We need the first gear of a planetary reducer, driven by a stepper motor's shaft. z = 0 is the face of the motor's front bearing, plus toward the gearbox.

The shaft is 5.005 mm across and stands out to z = 7.5. The motor's front cap goes on afterwards, over the pinion, through a 9 mm hole. Three planets run on a 9 mm radius from z = 15.9 to 20.4. They have 36 teeth, module 0.4, 20° pressure angle, profile shift −0.5, thinned by 0.012 mm. The next part along the axis starts at z = 20.8.

Neither shaft nor planets' ring can shift to suit each other, so the mesh needs about 0.06 mm of radial room. Worst torque is 0.375 N m, shared by the three planets, in grease. 20,000 a year.

A centre distance of 9 mm at module 0.4 makes 45 teeth in all, so the pinion has 9. Unshifted, so few teeth would be undercut. A shift of +0.5 avoids that and matches the planets' −0.5. The tip is topped from 4.8 to 4.62 mm, so that the teeth do not end in a point. Thinning by 0.03 mm gives (0.03 + 0.012) / (2 tan 20°) = 0.058 mm of radial room.

With a root of only 3 mm the gear cannot be bored for the shaft. So it is one piece with a sleeve, 7.5 mm across and 10.5 mm long, pressed on 0.02 mm tight through a bore 8 mm deep. The press bears on the sleeve's cone, not on the teeth.

A 2.9 mm neck between sleeve and teeth lets the hob run out. It sees 16 × 375 / (π × 2.9³) = 78 MPa. The teeth are 5 mm long and cover the planets. The steel is 16MnCr5, turned, hobbed and case-hardened.

CAD program (CadQuery, mm):

```python
"""Pinion. The first sun, on a sleeve that is pressed on by its cone; neck and cone let the hob run out."""

from math import acos, cos, degrees, pi, radians, sin, tan
import cadquery as cq

PRESS = 0.02  # on the diameter, between shaft and bore
K5 = 0.005
DRILL_POINT = 118
EDGE, SMALL_EDGE = 0.3, 0.2  # chamfers
STRIP = 0.5  # laminations
REAR_L = 9
FRONT_L = 8.5
SEAT_DEPTH = 7.5
STATOR_COUNT = 34
STACK = STATOR_COUNT * STRIP  # height of the motor's laminations
MOTOR_BEARING = (5, 16, 5)  # 625
PLATE_T = 2
ADAPTER_T = 7.5
SPIGOT_L = 5
MODULE, PRESSURE_ANGLE, SHIFT = 0.4, 20, 0.5
BACKLASH = 0.012  # off the teeth of the planets
FIXED_BACKLASH = 0.03  # off those of ring and pinion, which cannot float
SUN1 = 9
WIDTH1 = 4.5
PINION_TIP_D, PINION_W = 4.62, 5  # topped, for a land of 0.47 module
SLEEVE_D = 7.5
SLEEVE_L = 10.5
SLEEVE_CONE = 1.2
SLEEVE_DEPTH = 8
NECK_D = 2.9
WASHER_T = 0.3
END_PLAY = 0.1
Z_FRONT = REAR_L + STACK
Z_PLATE = Z_FRONT + FRONT_L
Z_ADAPTER = Z_PLATE + PLATE_T
Z_RING = Z_ADAPTER + ADAPTER_T
Z_PINION = Z_FRONT + SEAT_DEPTH  # its sleeve stops on the front bearing's inner ring
Z_PLANET1 = Z_RING + SPIGOT_L + WASHER_T + END_PLAY
PINION_L = Z_PLANET1 + WIDTH1 - Z_PINION


def polar(r, angle):
    return r * cos(radians(angle)), r * sin(radians(angle))


def tip_d(teeth, shift):
    return MODULE * (teeth + 2 + 2 * shift)


def drilled(d, depth):
    """A blind hole with the drill's point, down from z = 0."""
    point = d / 2 / tan(radians(DRILL_POINT / 2))
    return (
        cq.Workplane("XZ")
        .polyline([(0, 0), (0, -depth - point), (d / 2, -depth), (d / 2, 0)])
        .close()
        .revolve(360, (0, 0, 0), (0, 1, 0))
    )


def involute_teeth(teeth, shift, root_r, tip_r, thinning):
    """Outline of a spur gear with a tooth on +x."""
    base_r = MODULE * teeth / 2 * cos(radians(PRESSURE_ANGLE))
    thickness = MODULE * (pi / 2 + 2 * shift * tan(radians(PRESSURE_ANGLE))) - thinning

    def half_angle(r):
        a, b = radians(PRESSURE_ANGLE), acos(min(1, base_r / r))
        return degrees(thickness / (MODULE * teeth) + tan(a) - a - tan(b) + b)

    start_r = max(root_r, base_r)
    mid_r = start_r + (tip_r - start_r) * 0.4
    start, mid, top = half_angle(start_r), half_angle(mid_r), half_angle(tip_r)
    foot = half_angle(root_r)
    pitch = 360 / teeth

    outline = cq.Workplane("XY").moveTo(*polar(root_r, -foot))
    for i in range(teeth):
        at = i * pitch
        if root_r < base_r:
            outline = outline.lineTo(*polar(start_r, at - start))
        outline = (
            outline.threePointArc(polar(mid_r, at - mid), polar(tip_r, at - top))
            .threePointArc(polar(tip_r, at), polar(tip_r, at + top))
            .threePointArc(polar(mid_r, at + mid), polar(start_r, at + start))
        )
        if root_r < base_r:
            outline = outline.lineTo(*polar(root_r, at + foot))
        outline = outline.threePointArc(polar(root_r, at + pitch / 2), polar(root_r, at + pitch - foot))
    return outline.close()


def spur(teeth, shift, width, thinning=BACKLASH, tip=None):
    """A gear on z = 0, with a lead-in at both ends of its teeth."""
    full = tip_d(teeth, shift)
    tip = tip or full
    blank = cq.Workplane("XY").circle(tip / 2).extrude(width).edges("%CIRCLE").chamfer(SMALL_EDGE)
    teeth_outline = involute_teeth(teeth, shift, full / 2 - 2.25 * MODULE, tip / 2, thinning)
    return blank.intersect(teeth_outline.extrude(width))


sleeve = (
    cq.Workplane("XY")
    .circle(SLEEVE_D / 2)
    .extrude(SLEEVE_L)
    .faces("<Z")
    .edges()
    .chamfer(EDGE)
    .faces(">Z")
    .edges()
    .chamfer(SLEEVE_CONE)
)
neck = cq.Workplane("XY").circle(NECK_D / 2).extrude(PINION_L)
gear = spur(SUN1, SHIFT, PINION_W, FIXED_BACKLASH, PINION_TIP_D).translate((0, 0, PINION_L - PINION_W))
bore = drilled(MOTOR_BEARING[0] + K5 - PRESS, SLEEVE_DEPTH).rotate((0, 0, 0), (1, 0, 0), 180)

result = (
    sleeve.union(neck)
    .union(gear)
    .cut(bore)
    .faces("<Z")
    .edges(cq.selectors.RadiusNthSelector(0))
    .chamfer(SMALL_EDGE)
)
```
